Needed 200,000 times a year, this part keeps the stop plate on the arm of a car door check. It crosses the arm's hardened steel tail, 3.04 mm thick, through a 5.2 mm hole, and the back of the stop plate bears on it along both sides of the tail; the plate is 29 mm long in the pin's direction, with a 3.5 mm slot for the tail. The plate pushes with 2.5 kN in hard use and 5 kN at worst, when nothing may come apart; the part must go in by hand after the plate is on, must then stay in for good without stressing the hole, and can be reached by press jaws along the plate's back.

A pin pressed into a hardened tail would stress it, so this one is 5 mm thick and slips in with 0.2 mm of clearance. At 15 mm long it reaches 6 mm past each face of the tail. In double shear it sees 5000 / (2 × 19.6) = 127 MPa at the worst load.

Bending matters more, at an estimated 290 MPa under 2.5 kN. I use 23MnB4 extruded from thicker wire, because the cold work raises its yield, and leave it unhardened so that it can still be formed. It relies on that cold work, which has to be tested.

Once it is in, jaws pinch up a wing beside each face of the tail. The wings rise 3.4 mm from the pin's axis, 0.8 mm past the edge of the hole, and point away from the plate. Chamfers of 0.5 mm help the pin into the hole.

CAD program (CadQuery, mm):

```python
"""Stop pin. It slips through the tail; jaws that close along the stop plate then pinch two wings up from its back."""

import cadquery as cq

CORE_T = 3.04
PIN_D = 5
PIN_L = 15
PIN_EDGE = 0.5
WING_ROOT, WING_H, WING_T, WING_L = 1.4, 2, 1.6, 1.8  # a swaged wing on each side of the tail keeps it in


def plain_pin():
    return (
        cq.Workplane("XY")
        .cylinder(PIN_L, PIN_D / 2)
        .edges("%CIRCLE")
        .chamfer(PIN_EDGE)
    )


on_root = (False, True, True)
pin = plain_pin()
for side in (-1, 1):
    root = cq.Workplane("XY", origin=(WING_ROOT, 0, side * (CORE_T + WING_L) / 2))
    pin = pin.cut(root.box(WING_H, PIN_D, WING_L, centered=on_root))
    pin = pin.union(root.box(WING_H, WING_T, WING_L, centered=on_root, combine=False))

result = pin
```
